On top of a round motor frame, 165 mm across, this enclosure holds the splices of a 460 V supply and protects them to IP44. Measured back from the box's middle, the frame has four M4 threads 28° to each side of the top, at 0 and 42 mm, and on the top line an M5 earth screw at 12.5 mm and a 20 mm cable outlet at 37.5 mm; a 2.4 mm foam gasket in between needs squeezing to 1.5 mm. The box must take 1/2 or 3/4 in conduit from one side, nine leads with 155 mm free, six splices 11 mm across, and a flat 121 × 65 mm lid with M4 screws at two opposite corners, 48 mm along and 22.5 mm across from the middle; it may reach 161 mm above the motor's axis, and 20,000 are needed a year.

One strip of 1.5 mm DC01 is pierced and lanced flat, folded round and welded in the rear wall, which closes all four corners. The body is 120 × 63 mm. Its rim lies 126.5 mm above the axis, or 44 mm above the frame, so three 11 mm splices can lie one above another.

The bottom flanges turn outward, where a driver reaches the screws with the box full. A collar drawn 1.5 mm down round each screw hole lands on the frame, takes the screw's load and sets the gasket's squeeze.

Lips 7 mm wide along the top carry the lid's seal, and widen to ears at the two screw corners. The sheet alone would give an M4 screw 1.5 / 0.7 = 2.1 turns, so collars are drawn there too and give 4.3.

The 22.2 and 28.2 mm knockouts share one long wall, at least 3 mm from the folds. Each is sheared round except for a 4 mm tie, so an unused one stays shut.

CAD program (build123d, mm):

```python
"""Conduit box. One strip folded round and welded in the rear wall, with lips for the lid and notched flanges for the shell."""

from math import cos, radians, sin, sqrt, tan
from build123d import *

AXIS_HEIGHT = 88.9
SHELL_R = 82.5
BOX_X, BOX_LONG, BOX_WIDE, BOX_TOP, BOX_SHEET, BOX_CORNER = -167.5, 120, 63, 126.5, 1.5, 4.2
FLANGE_ANGLE, FLANGE_EDGE, FLANGE_CORNER, NOTCHES = 28, 4.2, 6, (-42, 0, 42)
LIP = 7
EAR = (16, 15)
COLLAR = 1.5
LANCE = 0.06  # a sheared line takes no metal away, and the paint seals it; drawn as a hairline
KNOCKOUTS, KNOCKOUT_Z, KNOCKOUT_LEAN, TIE = ((-38, 28.2), (6, 22.2)), 106, 2, 4  # 3/4 and 1/2 in conduit
LID_SCREWS = ((48, -22.5), (-48, 22.5))
FLANGE_R = SHELL_R + COLLAR
FLANGE_LONG = BOX_LONG - 2 * (BOX_CORNER + LANCE)
CORNER_FOOT = sqrt(FLANGE_R**2 - (BOX_WIDE / 2 - BOX_SHEET) ** 2)
SCREW_D = 4
SCREW_HOLE = 4.6
MOTOR = Plane((0, 0, AXIS_HEIGHT), x_dir=(0, 0, 1), z_dir=(1, 0, 0)).location
BOX = Pos(BOX_X, 0, AXIS_HEIGHT)
DOWN, UP = (Align.CENTER, Align.CENTER, Align.MAX), (Align.CENTER, Align.CENTER, Align.MIN)


def polar(r, angle):
    return r * cos(radians(angle)), r * sin(radians(angle))


def radial(r, angle, z):
    """A place on the cylinder of radius r: its z points outward, its x along the motor."""
    return Plane((*polar(r, angle), z), x_dir=(0, 0, 1), z_dir=(*polar(1, angle), 0)).location


def turned(points, radius=0):
    """A solid of revolution through (r, z) points, its corners rounded if a radius is given."""
    with BuildPart() as body:
        with BuildSketch(Plane.XZ) as section:
            Polygon(*points, align=None)
            if radius:
                fillet([v for v in section.vertices() if v.X > 0], radius)
        revolve(axis=Axis.Z)
    return body.part


def ring(inner, outer, z0, z1, radius=0):
    return turned([(inner, z0), (outer, z0), (outer, z1), (inner, z1)], radius)


def flange_bend():
    """The centre (y, z) of the bend between a long wall and its flange; every flange and lip of the box is folded to a radius of one sheet."""
    y = BOX_WIDE / 2 + BOX_SHEET
    return y, (FLANGE_R + 2 * BOX_SHEET - y * sin(radians(FLANGE_ANGLE))) / cos(radians(FLANGE_ANGLE))


def collar(hole):
    """Drawn down out of a sheet whose top face is z = 0, round a screw's hole."""
    return ring(hole / 2, (hole + BOX_SHEET) / 2, -BOX_SHEET - COLLAR, 0)


def slug(d):
    """A knockout: sheared round but for one tie, and pressed a little into its tight hole. A tap folds it in, and it twists off."""
    hinge = sqrt(d**2 - TIE**2) / 2
    face = [(d, 0), (hinge, 0), (-d, -(d + hinge) * tan(radians(KNOCKOUT_LEAN)))]
    with BuildPart() as disc:
        with BuildSketch(Plane.XZ):
            Polygon(*face, *[(x, z - BOX_SHEET) for x, z in face[::-1]], align=None)
        extrude(amount=d, both=True)
        with BuildSketch():
            Circle(d / 2 - LANCE)
            with Locations((hinge, 0)):
                Rectangle(TIE, TIE)
        extrude(amount=d, both=True, mode=Mode.INTERSECT)
    return disc.part


t, side = BOX_SHEET, BOX_WIDE / 2
bend_y, bend_z = flange_bend()
seat = Plane((0, *polar(FLANGE_R, 90 - FLANGE_ANGLE)), x_dir=(1, 0, 0), z_dir=(0, *polar(1, 90 - FLANGE_ANGLE)))
root = seat.to_local_coords(Vector(0, bend_y, bend_z)).Y
screw = LID_SCREWS[1]
with BuildPart() as folds:
    for y, z, start, arc in ((bend_y, bend_z, 180, 90 - FLANGE_ANGLE), (side - 2 * t, BOX_TOP - 2 * t, 0, 90)):
        with BuildSketch(Plane.YZ):
            with BuildLine():
                CenterArc((y, z), 1.5 * t, start, arc)
            trace(line_width=t)
        extrude(amount=FLANGE_LONG / 2, both=True)
    with BuildSketch(seat) as flange:
        with Locations((0, (root + FLANGE_EDGE) / 2)):
            Rectangle(FLANGE_LONG, FLANGE_EDGE - root)
        fillet(flange.vertices().group_by(Axis.Y)[-1], FLANGE_CORNER)
    extrude(amount=t)
    with BuildSketch(Plane.XY.offset(BOX_TOP - t)) as lip:
        x, root = FLANGE_LONG / 2, side - 2 * t
        Polygon((-x, root), (-x, side - EAR[1]), (EAR[0] - x, side - EAR[1]), (EAR[0] - x, side - LIP), (x, side - LIP), (x, root), align=None)
        fillet([v for v in lip.vertices() if v.Y < root - 1], 2)
    extrude(amount=t)
    with Locations((*screw, BOX_TOP)):
        Hole(SCREW_D / 2, t)
        add(collar(SCREW_D))  # tapped
with BuildPart() as box:
    with BuildSketch(Plane.XY.offset(CORNER_FOOT)):
        RectangleRounded(BOX_LONG, BOX_WIDE, BOX_CORNER)
        RectangleRounded(BOX_LONG - 2 * t, BOX_WIDE - 2 * t, BOX_CORNER - t, mode=Mode.SUBTRACT)
    extrude(amount=BOX_TOP - CORNER_FOOT)
    Cylinder(FLANGE_R, BOX_LONG, rotation=(0, 90, 0), mode=Mode.SUBTRACT)
    for z, way in ((bend_z, DOWN), (BOX_TOP - 2 * t, UP)):
        with Locations((0, 0, z)):
            Box(BOX_LONG - 2 * BOX_CORNER, BOX_WIDE, 2 * t, align=way, mode=Mode.SUBTRACT)  # room for the folds
    with PolarLocations(0, 2):
        add(folds.part)
    for way in (1, -1):
        flange = BOX.inverse() * MOTOR * radial(FLANGE_R + t, way * FLANGE_ANGLE, BOX_X)
        with Locations(flange):
            with Locations(*[(x, 0) for x in NOTCHES[:2]]):
                Hole(SCREW_HOLE / 2, t)
                add(collar(SCREW_HOLE))
        with BuildSketch(flange):
            with Locations((NOTCHES[2], -way * FLANGE_EDGE)):
                SlotCenterToCenter(2 * FLANGE_EDGE, SCREW_HOLE, rotation=90)
        extrude(amount=-t, mode=Mode.SUBTRACT)
    for x, d in KNOCKOUTS:
        with Locations(Location((x, -side, KNOCKOUT_Z), (90, 0, 0))):
            Hole(d / 2, t)
            add(slug(d))

result = box.part
```
